Two ropes hold up a scanner's arm, each through its own compression spring, so that the arm floats. Your rod is the link: the rope pulls its top, and its foot lifts the spring against the underside of a brass seat.

From the seat's underside: the spring hangs below it, 87 mm long under its normal load, with an inside diameter of 11.2 mm and 15 mm outside. The seat is 12 mm thick, and its bore will be reamed to suit your rod. The rope ends in an M6 stud with a locknut and a 12 mm washer, below which it reaches 10 mm into your rod. That washer should land on the seat when the rod has sunk 25 mm, and act as the stop.

Normal pull is 114 N, rarely 750 N when the balance weight overruns. The rod slides a few millimetres with every breath of a patient, and nobody will grease it. We need 300 a year.

The length adds up from the brief: 87 mm of spring, 12 mm of seat and 25 mm of free sinking make 124 mm.

The rod also keeps the long, thin spring from buckling, so it fills it closely. At 9.95 mm it leaves 0.6 mm a side, and it slides in a standard 10 mm reamed bore. Stainless 303 on brass needs no grease and doesn't rust. Bar is ground centreless for a smooth surface, and both ends are faced and tapped in a collet, so there is no head to turn.

The top has an M6 thread, 15 mm deep, for the stud's 10 mm. The foot has M5, 14 mm deep, for a screw and a broad washer under the spring; this way the spring can be slipped on last. Round the M6 thread 49 mm² of steel remain, and 750 N load them with 15 MPa.

CAD program (FreeCAD, mm):

```python
"""Hitch rod. Each rope pulls through a rod and a spring of its own, so that 1 mm between the ropes' lengths shifts only 2 N.
z runs up from the rod's foot, which hangs 87 mm below the seat's underside under the normal load."""

import FreeCAD as App
import Part
from FreeCAD import Vector

ROD_D = 10
YOKE_T = 12
SPRING_FITTED = 87
FLOAT_DOWN = 25
HITCH_L = SPRING_FITTED + YOKE_T + FLOAT_DOWN
PITCH = {2: 0.4, 2.5: 0.45, 3: 0.5, 4: 0.7, 5: 0.8, 6: 1, 8: 1.25, 10: 1.5}
UP, DOWN = Vector(0, 0, 1), Vector(0, 0, -1)


def tapped(at, along, m, deep):
    """A hole with its drill point and thread (plain, at the major diameter)."""
    pitch = PITCH[m]
    r = round(m - pitch, 2) / 2
    depth = deep + 3 * pitch
    thread = Part.makeCylinder(m / 2, deep, at, along)
    core = Part.makeCylinder(r, depth - deep, at + along * deep, along)
    point = Part.makeCone(r, 0, 0.6 * r, at + along * depth, along)
    return thread.fuse([core, point])


def ends(r, z0, z1, c=0.5):
    """A plain diameter with both ends chamfered."""
    bar = Part.makeCylinder(r, z1 - z0, Vector(0, 0, z0))
    return bar.makeChamfer(c, [e for e in bar.Edges if isinstance(e.Curve, Part.Circle)])


HITCH_HOLES = [tapped(Vector(0, 0, 0), UP, 5, 14), tapped(Vector(0, 0, HITCH_L), DOWN, 6, 15)]
HITCH_ROD = ends(ROD_D / 2 - 0.025, 0, HITCH_L)

result = HITCH_ROD.cut(HITCH_HOLES)
Part.show(result)
```
